This is the middle of a servo motor's frame, 112 mm long between two end pieces. Datum: axis at the front end; x right seen from behind, y up, z rearward.

- Steel stator, diameter 120.09, z 15 to 87, with a groove 3.1 wide and 1.5 deep along its top. It brings 21.5 N m and about 90 W.
- End spigots 5 long with O-rings: 117.94 in front, 119.94 behind. M5 screws at (±30.5, ±58.5); 3 mm dowels at (22, -60) in front, (-22, -60) behind.
- On top, a connector box, z 59 to 111: M3 screws on a 29.4 square about z 88, 3 mm dowels at x 17.5, z 92 and x -17.5, z 84. A 17 x 5.6 plug, its two rear corners bevelled by 1.5, enters at z 103.6. M4 earth screw at x -9, z 90.5.
- M8 bolts, heads 13 across, pass at (±51.3, ±51.3).

Stay within 130 square. Coolant splash, 95 °C. 20,000 a year.

The section can stay constant over the whole length, so I extrude it in 6063-T6 and saw it off. Fins then cost nothing: four above and four below a flat on each side. The corners are cut back to 41.5 mm from the axis, which leaves the bolt heads 1.7 mm to the bevel in each notch.

One chucking bores 118 mm in front and 120 mm behind, so the spigots and stator share an axis. The step at z = 15 stops the stator.

The stator is 0.09 mm tight when cold. Aluminium outgrows steel by 0.0014 mm/K here, so at 95 °C that grip is gone. A band 0.1 mm deep from z = 27 to 59 therefore takes epoxy. Two holes for 3 mm pins lie over the stator's groove and a third just behind the stator, as a back-up.

The roof is skimmed by 0.2 mm for the box's gasket. A 20 x 8 mm window passes the plug.

The model, in CadQuery:

```python
"""Housing. The origin is on the axis at its front end; names that end in _AT count from 12 mm ahead of that."""

from math import radians, tan
import cadquery as cq

LEAD_IN = 0.5
PITCH = {2: 0.4, 2.5: 0.45, 3: 0.5, 4: 0.7, 5: 0.8, 6: 1.0}
FLANGE_T = 12
TIE_X = 30.5
TIE_Y = 58.5
TIES = [(sx * TIE_X, sy * TIE_Y) for sy in (1, -1) for sx in (1, -1)]
REAR_DOWEL = (-22, -60)
DOWEL_D = 3
DOWEL_IN = 6
DOWEL_PRESS = 2.98
DOWEL_PILOT = 2.8
DOWEL_DRILL = 7.5
DOWEL_SLIP = 3.1
HOUSING, HOUSING_L, NOTCH, NOTCH_FLAT = 129, 112, 41.5, 8
HOUSING_AT = FLANGE_T
FIN_GAPS = [(16.5, 19, 2), (21, 25, 3.5), (27, 31.5, 6.5), (33.5, 38.5, 10)]  # from, to, depth
FLUTE, PROFILE_R = 1, 0.4  # width and depth of the fine grooves; corner radius
LEDGE_FLUTES = [52 + 2 * k for k in range(6)]
WALL_FLUTES = [51 + 3 * k for k in range(4)]
TOP_FLUTES = [33 + 3 * k for k in range(3)]
FRONT_BORE = 118
STATOR_BORE = 120
GLUE_AT, GLUE_L, GLUE_DEPTH, GLUE_RAMP = 39, 32, 0.1, 2  # a band of the stator's seat, ahead of the roof's holes, holds its epoxy
TIE_THREAD, TIE_DRILL = 14, 17  # depths
WINDOW_AT, WINDOW_L, WINDOW_W = 115, 20, 8  # way for the phase plug
ROOF_SKIM, ROOF_SEAT_W, ROOF_SEAT_AT, ROOF_SEAT_R = 0.2, 45, 68.5, 5  # the connector box's milled seat, which runs out at the rear
ROOF_Y = HOUSING / 2 - ROOF_SKIM
PEG_HOLE_DEPTH = 3.5
EARTH_XY = (9, 2.5)
POWER_AT = 100
PLATE_PITCH = 29.4
PLATE_HOLES = [(sx * PLATE_PITCH / 2, sy * PLATE_PITCH / 2) for sy in (1, -1) for sx in (1, -1)]
PEGS = [(-17.5, 4), (17.5, -4)]
SHEET = 0.5
SHEETS = 144
STACK_AT = 27
STACK_L = SHEETS * SHEET
STATOR_END_PLAY = 0.3
STATOR_PINS = [(0, -22), (0, -6), (-5, STACK_AT + STACK_L + STATOR_END_PLAY + DOWEL_D / 2 - POWER_AT)]  # from the middle of the box's screws, x to the left
RELIEF_W = 2
RELIEF_DEPTH = 0.25


def lean(depth, draft):
    return depth * tan(radians(draft))


def section(*points):
    """Half a section (radius, z) to revolve about Z."""
    return cq.Workplane("XZ").polyline(points).close()


def drilled(d, depth, thread=None, thread_depth=0):
    """A blind hole down from z = 0 with the drill's point; a thread stands at its major diameter."""
    mouth = [(thread / 2, 0), (thread / 2, -thread_depth), (d / 2, -thread_depth)] if thread else [(d / 2, 0)]
    hole = section((0, 0), *mouth, (d / 2, -depth), (0, -depth - lean(d / 2, 20)))
    return hole.revolve(360, (0, 0), (0, 1))


def tapped(size, thread_depth, depth):
    return drilled(size - PITCH[size], depth, size, thread_depth)


def placed(hole, plane, points):
    """Copies of a hole at points of a plane."""
    return cq.Workplane(plane).pushPoints(points).eachpoint(lambda loc: hole.val().moved(loc), True)


def housing_corners():
    """The corners of the extruded section, anticlockwise."""
    half, f = HOUSING / 2, FLUTE / 2
    quarter = [p for a, b, depth in FIN_GAPS for p in ((half, a), (half - depth, a), (half - depth, b), (half, b))]
    quarter += [(half, NOTCH)]
    quarter += [p for x in LEDGE_FLUTES[::-1] for p in ((x + f, NOTCH), (x + f, NOTCH - FLUTE), (x - f, NOTCH - FLUTE), (x - f, NOTCH))]
    quarter += [(NOTCH + NOTCH_FLAT, NOTCH), (NOTCH, NOTCH + NOTCH_FLAT)]
    quarter += [p for y in WALL_FLUTES for p in ((NOTCH, y - f), (NOTCH - FLUTE, y - f), (NOTCH - FLUTE, y + f), (NOTCH, y + f))]
    quarter += [(NOTCH, half)]
    quarter += [p for x in TOP_FLUTES[::-1] for p in ((x + f, half), (x + f, half - FLUTE), (x - f, half - FLUTE), (x - f, half))]
    upper = quarter + [(-x, y) for x, y in quarter[::-1]]
    return upper + [(-x, -y) for x, y in upper]


def glue_band():
    """(radius, z) of the shallow band between the two lands of the stator's seat."""
    r, start, end = STATOR_BORE / 2, GLUE_AT - HOUSING_AT, GLUE_AT + GLUE_L - HOUSING_AT
    return [(r, start), (r + GLUE_DEPTH, start + GLUE_RAMP), (r + GLUE_DEPTH, end - GLUE_RAMP), (r, end)]


front, rear, shoulder = FRONT_BORE / 2, STATOR_BORE / 2, STACK_AT - HOUSING_AT
ends = [cq.Plane((0, 0, 0), (-1, 0, 0), (0, 0, -1)), cq.Plane((0, 0, HOUSING_L), (1, 0, 0), (0, 0, 1))]  # both are drilled alike
roof = cq.Plane((0, ROOF_Y, POWER_AT - HOUSING_AT), (-1, 0, 0), (0, 1, 0))

corners = housing_corners()
profile = cq.Sketch().polygon(corners + corners[:1]).vertices().fillet(PROFILE_R)
housing = cq.Workplane("XY").placeSketch(profile).extrude(HOUSING_L)

bore = section(
    (0, 0), (front + LEAD_IN, 0), (front, 2 * LEAD_IN), (front, shoulder), (rear + RELIEF_DEPTH, shoulder),
    (rear + RELIEF_DEPTH, shoulder + RELIEF_W), (rear, shoulder + RELIEF_W), *glue_band(),
    (rear, HOUSING_L - 2 * LEAD_IN), (rear + LEAD_IN, HOUSING_L), (0, HOUSING_L),
).revolve(360, (0, 0), (0, 1))
housing = housing.cut(bore)

for end in ends:
    housing = housing.cut(placed(tapped(5, TIE_THREAD, TIE_DRILL), end, TIES))
    housing = housing.cut(placed(drilled(DOWEL_PILOT, DOWEL_DRILL, DOWEL_PRESS, DOWEL_IN), end, [REAR_DOWEL]))

roof_seat = (
    cq.Workplane(roof)
    .center(0, ROOF_SEAT_AT - POWER_AT)
    .rect(ROOF_SEAT_W, HOUSING_L, centered=(True, False))
    .extrude(ROOF_SKIM)
    .edges("|Y")
    .fillet(ROOF_SEAT_R)
)
roof_holes = (
    cq.Workplane(roof)
    .pushPoints(STATOR_PINS)
    .circle(DOWEL_PRESS / 2)
    .pushPoints([(0, WINDOW_AT - POWER_AT)])
    .slot2D(WINDOW_L, WINDOW_W)
    .pushPoints(PLATE_HOLES)
    .circle(3 / 2)
    .pushPoints([EARTH_XY])
    .circle(4 / 2)
    .extrude(-10)
)
housing = housing.cut(roof_seat).cut(roof_holes)
housing = housing.cut(placed(drilled(DOWEL_SLIP, PEG_HOLE_DEPTH), roof, PEGS))

result = housing
```
